A drone's motors are screwed through printed nylon pads, and nylon gives way slowly under a tight screw. We need a small part that carries the clamping force past it.

- The pad is 6 mm thick, and prints vary by up to 0.2 mm. Its hole is 4.5 mm across, with a lead-in on one side.
- An M3 screw passes through, tightened to 0.4 N m.
- One end bears on the motor's aluminium foot, the other on an aluminium arm plate with a 3.4 mm hole. The part must stay in the pad by itself while the craft is put together.
- The motor runs hot, and it pulls on the joint with 15 N, shared by four screws.

Sixteen go into each craft, so 1,600 a year.

A knurled tube does it, turned from 6061-T6 bar.

Length comes first: 6.3 mm is 0.3 more than the pad, which beats the 0.2 mm of print scatter, so the screw always clamps metal. The outside is 4.6 mm, a 0.1 mm press fit in a hole of true size, and the 3.4 mm bore clears the screw. A hole that prints 0.2 mm wide, at 4.7 mm, leaves the sleeve 0.1 mm loose, so any sleeve that doesn't grip must be set with a little epoxy round its knurl, and both its ends wiped clean.

The screw pulls with about 0.4 / (0.2 x 0.003) = 670 N. Outer edges are broken by 0.1 mm to start the press fit, which leaves an end face from 3.4 to 4.4 mm, or 6.1 mm². That is 110 MPa, well under half the yield strength of 6061-T6, so the ends don't sink in and the screw keeps its tension.

CAD program (FreeCAD, mm):

```python
"""Pad sleeve."""

import FreeCAD as App
import Part
from FreeCAD import Vector

PAD_T = 6
SLEEVE_D = 4.6
SLEEVE_BORE = 3.4
SLEEVE_EDGE = 0.1
SLEEVE_PROUD = 0.3  # more than the prints scatter, so that the screws clamp only metal
PAD_SLEEVE_L = PAD_T + SLEEVE_PROUD
length = PAD_SLEEVE_L

sleeve = Part.makeCylinder(SLEEVE_D / 2, length)
rims = [e for e in sleeve.Edges if isinstance(e.Curve, Part.Circle)]
sleeve = sleeve.makeChamfer(SLEEVE_EDGE, rims)
sleeve = sleeve.cut(Part.makeCylinder(SLEEVE_BORE / 2, length))

result = sleeve
Part.show(result)
```
